A window cleaning robot needs the visible upper half of its body, 60,000 a year. Datum: fan axis x = y = 0, glass z = 0; mm.
- Base: seam z 31, ends R69 centred y ±70, with a lip 2 high at R67.9. Six 2.9 screws come from below at (±60, 0), (±30, ±122), through faces at z 35.
- Handle neck: foot Ø61 on z 71, four 2.9 screws on radius 22 at 45°; exhaust rises inside. Pull 90 N, 51 off the axis.
- 4 mm safety rope at y ±131, 400 N jerk along y; the base offers cups Ø9.4, z 31 to 33, to share it.
- On the centre line: button Ø12 at y −81; socket Ø8 at −106, its 11 mm hexagon inside; three Ø4 lamp stems, 10.5 apart, at 87.5; label 48 × 15 at −60; badge 41 × 19 at 70.5.
- Infrared receiver under (−12.3, 94).
- Fan cover inside: Ø84, up to z 67, open Ø55 at the top; a foam ring on it, Ø56 to 66 and 3 thick, seals against the shell at z 69.
- Splashes and sun.

The customer sees this part, so it is white ASA from a polished injection mould. Plain ABS yellows and turns brittle in the sun, and the rope's eyes with it; ASA withstands the sun far better, shrinks alike and suits the same mould. All sides lean inward from the seam up, so the mould opens straight up. The wall is 2 mm.

Loads decide where it is thicker. The handle's pull puts 90/4 + 90 × 51 / (2 × 31.1) = 96 N on each near neck screw, so a ring 3.5 mm thick lies under the neck. Each rope hole runs through a 9 mm eye, tied to the rim by a web 6 mm wide at its lower edge. The eye reaches down to the seam, into the base's cup.

Two cheeks beside the socket's hexagon keep it from turning when the plug's collar is tightened. Button, socket, label and badge have flat seats 0.2 mm deep in the arched top. Over the receiver the wall is thinned from inside to 1.2 mm, so no window shows.

The model, in CadQuery:

```python
"""Shell, of white ASA: it stands in the sun, and its eyes hold the safety rope."""

import math
import cadquery as cq

WALL = 2  # outer mouldings
DRAFT = 1
PIN_DRAFT = 0.6  # ribs, bosses and bores
PLAY = 0.2  # between mouldings that go into each other
CORNER = 0.9
LARGE = dict(d=2.9, head=5.5, high=2.4, pilot=2.3, clear=3.2, boss=6)
END_Y = 70  # centres of the round ends
BODY_R = 69
SEAM_Z = 31
LIP_H, LIP_R, REBATE_CORNER = 2, 67.9, 0.4  # the base's lip inside the shell's rim
SIDE = [(BODY_R, SEAM_Z, 0), (68.3, 38.3, 10), (65.9, 42.3, 20), (62.7, 50, 45), (51.5, 68, 0)]
TOP_Z, TOP_R = 72, 950  # the top is an arch along the body
SHOULDER = [(30, END_Y, 114, 117), (67, END_Y, 41, 44)]
CROWN = [(58, 71, 54.5, 53), (73, 65.5, 45, 40.5)]
SHOULDER_BLEND, CROWN_BLEND, CROWN_EDGE = 8, 8, 4
ROPE_Y, ROPE_D = 131, 5
ROPE_EYE_D, ROPE_TIE_W, ROPE_TIE_ROOT = ROPE_D + 2 * WALL, 6, 0.5  # the shell's eye, and the web that ties it to the rim
SCALLOP_W, SCALLOP_Z, SCALLOP_FLOOR, SCALLOP_EDGE = 12, 38.5, 1.5, 1
CASE_SCREW_R, CASE_SCREW_ANGLE = 60, 30  # the base's screws: radius about the fan's axis and the ends' centres, and angle from y at the ends
WELL_Z = 33
BUTTON_Y, SOCKET_Y, LABEL_Y, BADGE_Y, LAMP_Y = -81, -106, -60, 70.5, 87.5
BUTTON_D = 12
BEZEL_D = 17.6
BUTTON_NUT = 14
SOCKET_D = 8
SOCKET_NUT = 10
SOCKET_FLANGE = 11
SOCKET_FLANGE_T = 2
SEAT = 0.2  # depth of the flat seats on the arch
LABEL = (48, 15)
LABEL_CORNER = 2
BADGE = (41, 19)
LAMP_PITCH, LENS_D = 10.5, 5.4
LENS_STEM = 4
LENS_HEAD = 1.2
LENS_GRIP = 5
NECK_Z = 71
NECK_R = 30.5
NECK_SCREW_R = 22
SHELL_BORE_R = 24
NECK_RING_R, NECK_RING_Z = 26.5, 67.5  # a thick ring in the shell takes the handle's pull
RIB_T = 1.4
EYE, EYE_D, EYE_WALL = (-12.3, 94), 7, 1.2  # the upper infrared receiver looks through a thin place in the shell


def lean(height, angle=DRAFT):
    return abs(height) * math.tan(math.radians(angle))


def polar(r, angle, y=0):
    return r * math.cos(math.radians(angle)), y + r * math.sin(math.radians(angle))


def both_ends(places):
    """The places, and the same again turned half round about the fan's axis."""
    return [*places, *[(-x, -y) for x, y in places]]


def placed(solid, places):
    """Copies of a solid, one at each place (x, y)."""
    return cq.Compound.makeCompound([solid.moved(cq.Location((x, y, 0))) for x, y in places])


def peg(d, z0, z1, angle=PIN_DRAFT):
    """A round boss or hole of diameter d at z0, which narrows toward z1 (widens, if the angle is negative)."""
    ends = (d / 2, d / 2 - lean(z1 - z0, angle))[:: 1 if z1 > z0 else -1]
    foot = cq.Vector(0, 0, min(z0, z1))
    if angle:
        return cq.Solid.makeCone(*ends, abs(z1 - z0), foot)
    return cq.Solid.makeCylinder(d / 2, abs(z1 - z0), foot)


def peg_tube(d, bore, z0, z1):
    """A cored boss whose free end lies at z0."""
    return peg(d, z0, z1, -PIN_DRAFT).cut(peg(bore, z0, z1))


def drafted(outline, z0, z1, angle=DRAFT):
    """A prism that narrows from z0 to z1. outline(plane, inset) draws its section."""
    first = outline(cq.Workplane("XY", origin=(0, 0, z0)), 0)
    return outline(first.workplane(offset=z1 - z0), lean(z1 - z0, angle)).loft(ruled=True)


def rib(length, width, z0, z1, angle=PIN_DRAFT):
    """A drafted bar along x that narrows from z0 to z1."""
    return drafted(lambda plane, i: plane.rect(length - 2 * i, width - 2 * i), z0, z1, angle).val()


def profile(corners):
    """A face through corners (a, b) or (a, b, rounding)."""
    face = cq.Sketch().polygon([c[:2] for c in (*corners, corners[0])])
    for c in corners:
        if len(c) > 2 and c[2] > 0:
            face = face.reset().vertices(cq.selectors.NearestToPointSelector((*c[:2], 0))).fillet(c[2])
    return face.reset()


def turned(corners):
    """The solid that a profile of (radius, height) gives about z."""
    return cq.Workplane("XZ").placeSketch(profile(corners)).revolve(360, (0, 0, 0), (0, 1, 0))


def oblong(corners):
    """A profile of (radius, height) carried round the body's outline."""
    section = cq.Workplane("XZ", origin=(0, END_Y, 0)).placeSketch(profile(corners))
    end = section.revolve(180, (0, 0, 0), (0, 1, 0), combine=False)
    half = section.extrude(2 * END_Y, combine=False).union(end)
    return half.union(half.rotate((0, 0, 0), (0, 0, 1), 180))


def inset_line(corners, t):
    """An outward-facing line of (radius, height, rounding), moved into the material by t."""
    ways = [(cq.Vector(*b[:2]) - cq.Vector(*a[:2])).normalized() for a, b in zip(corners, corners[1:])]
    moved = []
    for c, a, b in zip(corners, [ways[0], *ways], [*ways, ways[-1]]):
        shift = cq.Vector(-a.y - b.y, a.x + b.x) * (t / (1 + a.dot(b)))
        rounding = c[2] and max(c[2] - t * math.copysign(1, a.cross(b).z), 0.5)
        moved.append((c[0] + shift.x, c[1] + shift.y, rounding))
    return moved


def sharp_edges(part, where):
    """The edges of a part at which its faces meet at an angle, and whose middle lies where asked."""
    found = []
    faces = part.faces().vals()
    for edge in part.edges().vals():
        if where(middle := edge.positionAt(0.5)):
            normals = [face.normalAt(middle) for face in faces if any(edge.isSame(e) for e in face.Edges())]
            if len(normals) == 2 and math.degrees(normals[0].getAngle(normals[1])) > 5:
                found.append(edge)
    return part.newObject(found)


def on_top(y, sink=0):
    """The place on the shell's arch at y, square to it, and sunk by so much."""
    tilt = -math.degrees(math.asin(y / TOP_R))
    return cq.Location((0, 0, TOP_Z - TOP_R), (1, 0, 0), tilt) * cq.Location((0, 0, TOP_R - sink))


CASE_SCREWS = both_ends([(CASE_SCREW_R, 0), *[polar(CASE_SCREW_R, 90 + s * CASE_SCREW_ANGLE, END_Y) for s in (-1, 1)]])
NECK_SCREWS = [polar(NECK_SCREW_R, 45 + 90 * k) for k in range(4)]
LAMPS = [(k * LAMP_PITCH, LAMP_Y) for k in (-1, 0, 1)]
LENS_Z = on_top(LAMP_Y).toTuple()[0][2] - LENS_HEAD + 0.2  # the seat under a lens's head
OVER_EYE = cq.Location((EYE[0], 0, 0)) * on_top(EYE[1] + 1, EYE_WALL)
NECK_PAD_Z = NECK_Z - WALL


def waisted(z, y, r, waist):
    """Two round ends of radius r at +y and -y, joined by arcs: hollow if the waist is less than r, else full."""
    flank = (waist**2 + y**2 - r**2) / (2 * (r - waist))
    k = r / (r + flank)
    tx, ty = k * (waist + flank), y * (1 - k)
    return (
        cq.Workplane("XY", origin=(0, 0, z))
        .moveTo(tx, -ty)
        .threePointArc((waist, 0), (tx, ty))
        .threePointArc((0, y + r), (-tx, ty))
        .threePointArc((-waist, 0), (-tx, -ty))
        .threePointArc((0, -y - r), (tx, -ty))
        .close()
        .val()
    )


def scallop(t):
    """The upright channel over the rope hole, grown by t."""
    width = SCALLOP_W + 2 * t
    return (
        drafted(lambda plane, i: plane.slot2D(2 * SCALLOP_W + width - 2 * i, width - 2 * i, 90), SCALLOP_Z - t, TOP_Z, -DRAFT)
        .translate((0, ROPE_Y + SCALLOP_W, 0))
        .faces("<Z")
        .edges()
        .fillet(SCALLOP_FLOOR + t)
    )


def sloping(sections, t):
    """A solid between two waisted sections, or what lies deeper than t under its sides."""
    (z0, _, _, waist0), (z1, _, _, waist1) = sections
    slope = math.atan2(z1 - z0, waist0 - waist1)
    inward, down = t * math.sin(slope), t * math.cos(slope)
    wires = [waisted(z - down, y, r - inward, waist - inward) for z, y, r, waist in sections]
    return cq.Workplane(obj=cq.Solid.makeLoft(wires, True))


def shell_body(t=0):
    """The shell as a solid, or what lies deeper than t inside it. Skirt, flank, shoulder and crown all run into each other without an edge."""
    side, foot, crown_z = inset_line(SIDE, t), SEAM_Z - t, CROWN[0][0] - t
    on_arch = lambda p: math.hypot(p.y, p.z - TOP_Z + TOP_R) > TOP_R - t - 0.01
    body = oblong([(0, foot), (side[0][0], foot), *side[1:], (0, side[-1][1])])
    body = body.intersect(sloping(SHOULDER, t))
    body = sharp_edges(body, lambda p: abs(p.z - crown_z) < SHOULDER_BLEND / 2).fillet(SHOULDER_BLEND - t)
    body = body.union(sloping(CROWN, t))
    arch = cq.Workplane("YZ", origin=(-1.5 * BODY_R, 0, TOP_Z - TOP_R)).circle(TOP_R - t).extrude(3 * BODY_R)
    body = body.intersect(arch)
    body = sharp_edges(body, lambda p: p.z > crown_z and not on_arch(p)).fillet(CROWN_BLEND + t)
    body = sharp_edges(body, on_arch).fillet(CROWN_EDGE - t)
    channel = scallop(t)
    body = body.cut(channel).cut(channel.rotate((0, 0, 0), (0, 0, 1), 180))
    return sharp_edges(
        body, lambda p: abs(p.x) < SCALLOP_W and abs(p.y) > ROPE_Y - SCALLOP_W and p.z > SCALLOP_Z - t - 1
    ).fillet(SCALLOP_EDGE)


tie_z = SEAM_Z + LIP_H + PLAY
room = shell_body(WALL)
pad_r = NECK_R + WALL + 1  # a flat pad under the neck, and the ring under that
room = room.cut(
    turned([(0, NECK_RING_Z), (NECK_RING_R, NECK_RING_Z), (NECK_RING_R + 0.3, NECK_PAD_Z, CORNER), (pad_r, NECK_PAD_Z), (pad_r + 3 * WALL, TOP_Z), (0, TOP_Z)])
)
for y, d in ((BUTTON_Y, BUTTON_NUT + 4), (SOCKET_Y, SOCKET_FLANGE + 4)):  # and under button and socket
    room = room.cut(peg(d, -SEAT - WALL, 0, -30).moved(on_top(y)))
_, flange_y, flange_z = on_top(SOCKET_Y, SEAT + WALL + SOCKET_FLANGE_T).toTuple()[0]
cheek_x = (SOCKET_FLANGE + PLAY + RIB_T) / 2  # cheeks beside the socket's hexagon
room = room.cut(placed(rib(RIB_T, SOCKET_D, flange_z - 0.5, TOP_Z, -PIN_DRAFT), [(-cheek_x, flange_y), (cheek_x, flange_y)]))
room = room.cut(placed(peg_tube(LARGE["boss"], LARGE["pilot"] + 0.1, WELL_Z + WALL, TOP_Z), CASE_SCREWS))  # cored up to the wall
room = room.union(peg(EYE_D, 0, -WALL, -30).moved(OVER_EYE))
room = room.cut(placed(peg(LENS_STEM + 2.8, LENS_Z - LENS_GRIP + 1, TOP_Z, -DRAFT), LAMPS))
# the rope's eye, tied to the rim
room = room.cut(placed(peg(ROPE_EYE_D, SEAM_Z, SCALLOP_Z, -DRAFT), both_ends([(0, ROPE_Y)])))
room = room.cut(placed(rib(ROPE_TIE_W, 2 * ROPE_D, tie_z, SCALLOP_Z, -DRAFT), both_ends([(0, ROPE_Y + ROPE_D + 1)])))
room = (
    room.edges("%CIRCLE")
    .filter(lambda e: abs(e.Center().z - tie_z) < 0.01 and e.radius() < ROPE_EYE_D)
    .fillet(ROPE_TIE_ROOT)
)

shell = shell_body().cut(room)
rebate = (  # for the base's lip
    drafted(lambda plane, i: plane.slot2D(2 * (END_Y + LIP_R + 0.1 - i), 2 * (LIP_R + 0.1 - i), 90), SEAM_Z, tie_z, 2)
    .faces(">Z")
    .edges()
    .fillet(REBATE_CORNER)
    .cut(cq.Workplane("XY", origin=(0, 0, SEAM_Z)).slot2D(2 * (END_Y + LIP_R - 2), 2 * (LIP_R - 2), 90).extrude(LIP_H + PLAY))
)
shell = shell.cut(rebate)
shell = shell.cut(peg(2 * (NECK_R + PLAY), NECK_Z, TOP_Z + 1, -DRAFT))  # the neck's seat
passage = (  # air passage into the neck
    cq.Sketch()
    .circle(SHELL_BORE_R)
    .push(NECK_SCREWS)
    .circle(LARGE["boss"] / 2 + 1.5, mode="s")
    .circle(LARGE["clear"] / 2)
    .reset()
)
shell = shell.cut(cq.Workplane("XY", origin=(0, 0, NECK_RING_Z)).placeSketch(passage).extrude(NECK_Z - NECK_RING_Z))
for y, seat, hole in ((BUTTON_Y, BEZEL_D + 2 * PLAY, BUTTON_D), (SOCKET_Y, SOCKET_NUT + 2, SOCKET_D)):
    shell = shell.cut(peg(seat, 0, 1, -30).moved(on_top(y, SEAT)))
    _, middle_y, middle_z = on_top(y, SEAT + WALL / 2).toTuple()[0]
    shell = shell.cut(placed(peg(hole + 0.4, middle_z - 2 * WALL, middle_z + 2 * WALL, 0), [(0, middle_y)]))
label = cq.Workplane("XY").rect(LABEL[0] - 2 * LABEL_CORNER, LABEL[1] - 2 * LABEL_CORNER).offset2D(LABEL_CORNER + PLAY)
badge = cq.Workplane("XY").slot2D(BADGE[0] + 2 * PLAY, BADGE[1] + 2 * PLAY)
for y, outline in ((LABEL_Y, label), (BADGE_Y, badge)):
    shell = shell.cut(cq.Solid.extrudeLinear(outline.val().moved(on_top(y, SEAT)), [], cq.Vector(0, 0, 1)))
shell = shell.cut(placed(peg(LENS_D + 0.1, LENS_Z, TOP_Z, 0), LAMPS))
shell = shell.cut(placed(peg(LENS_STEM - 0.08, LENS_Z - LENS_GRIP, LENS_Z, 0), LAMPS))
shell = shell.cut(placed(peg(ROPE_D, SEAM_Z, SCALLOP_Z, -DRAFT), both_ends([(0, ROPE_Y)])))

result = shell
```
